Water at 280 MPa has to pass from a fixed cap into a rotor shaft that turns at 1,690 rpm. A hollow stem, fixed in the shaft's top, runs in the cap's seal.

Datum: the shaft's top face, on the axis.

- Shaft port: 18 mm deep, with an M10 × 1 thread down to 15.5 mm and a 60° cone seat in its floor, 5.8 mm at the mouth. Its first 4 mm are bored to 11 mm.
- Seal: for a 4 mm stem, 9 mm outside, from +21 to +28 mm.
- Ring below the seal: 4.05 mm bore, +15 to +21 mm; its underside is at +5.5 mm.
- Above the seal: a 5 mm passage.
- Round the stem, once the cap is off: the swivel body's 35 mm bore, whose rim is at +48 mm.
- Flow: 20 L/min.
- The thrust on the shaft must stay near 3.5 kN, for the bearing's sake.
- The stem must be replaceable with a spanner, and run true in the seal.

Yearly need: 60.

Thrust fixes the running diameter: 3.5 kN / 280 MPa is 12.6 mm², or 4 mm. Inside it I bore 2 mm. At 20 L/min the water runs at 106 m/s there, which costs some 8 MPa of the 280.

The wall is highly stressed. With a ratio of 2, and with the water pressing on the stem's end too, the bore sees 2 × 280 × 4/3 = 747 MPa. So I turn and drill it from hardened stainless bar that yields at 1,000 MPa (15-5PH, aged H1025), and have it autofrettaged and proof-tested.

The lower end has a cone that seals on the port's floor and an M10 × 1 thread, 8 mm long, that presses it down. Threads don't centre well, so a 10.985 mm pilot fits the shaft's 11 mm bore. Pilot and running land are ground together.

A 14 mm flange, milled to a hexagon of 12 mm, is there for the spanner, and ends 2 mm under the ring. It lies 44.5 mm down the swivel body's bore, where no open spanner reaches, so two flats would need a slotted tube spanner made for them. The hexagon takes a stock deep 12 mm socket, which is under 20 mm outside and so passes down the 35 mm bore. The socket needs 30 mm of room inside, because the stem reaches +30 mm, 2 mm past the seal.

The part in OpenSCAD (millimetres):

```openscad
// Seal stem. Its pilot and its running land are ground together. The shaft's top face, the datum, lies at z = 210

$fn = 96;
eps = 0.01;

SHAFT_TOP = 210;
SEAL_Z = 231;
SEAL_L = 7;
STEM_D = 4;
STEM_BORE = 2;
STEM_PORT = 18;
STEM_CONE = [5.8, 4.6];
STEM_PILOT = 11;
PILOT_L = 4;
PILOT_PLAY = 0.015;

STEM_FLOOR = SHAFT_TOP - STEM_PORT;
STEM_TOP = SEAL_Z + SEAL_L + 2;
TAP_SHORT = 2.5;  // a port's thread ends so far from its floor
STEM_THREAD = [STEM_FLOOR + TAP_SHORT + 2, SHAFT_TOP - PILOT_L - 1.5];

STEM_FLANGE = [SHAFT_TOP + 0.5, SHAFT_TOP + 3.5];
STEM_PILOT_Z = SHAFT_TOP - PILOT_L + 0.5;
STEM_FLATS = 12;  // the hexagon takes a stock deep socket

under = STEM_FLANGE[0];
over = STEM_FLANGE[1];
pilot = STEM_PILOT - PILOT_PLAY;

// The length of a 60 degree cone between two diameters.
function taper(d0, d1) = (d0 - d1) / 2 / tan(30);

// The point at a distance from a on the way to b.
function toward(a, b, distance) = a + (b - a) / norm(b - a) * distance;

// Revolves [diameter, z] points about z; a third number is a 45 degree chamfer at that corner.
module turned(points) {
    n = len(points);
    flat = [for (p = points) [p[0] / 2, p[1]]];
    rotate_extrude()
        polygon([
            for (k = [0 : n - 1])
                each len(points[k]) > 2
                    ? [for (j = [k + n - 1, k + 1]) toward(flat[k], flat[j % n], points[k][2])]
                    : [flat[k]]
        ]);
}

module spanner_flats(across_flats, z0, z1) {
    for (k = [0 : 5])
        rotate([0, 0, 60 * k])
            translate([-across_flats / 2, across_flats / 2, z0 - eps])
                cube([across_flats, 20, z1 - z0 + 2 * eps]);
}

// A tube's end as it sits in the seat in a port's floor.
function cone_end(floor, d, bore, cone) =
    let (tip = floor - taper(cone[0], cone[1]))
    [[bore, tip], [cone[1], tip], [d, tip + taper(d, cone[1])]];

difference() {
    turned([
        each cone_end(STEM_FLOOR, 8.4, STEM_BORE, STEM_CONE),
        [8.4, STEM_THREAD[0] - 0.8],
        [10, STEM_THREAD[0]],
        [10, STEM_THREAD[1]],
        [8.4, STEM_THREAD[1]],
        [8.4, STEM_PILOT_Z],
        [pilot, STEM_PILOT_Z, 0.3],
        [pilot, under],
        [14, under, 0.3],
        [14, over, 0.3],
        [STEM_D, over],
        [STEM_D, STEM_TOP, 0.4],
        [STEM_BORE, STEM_TOP]
    ]);
    spanner_flats(STEM_FLATS, under, over);
}
```
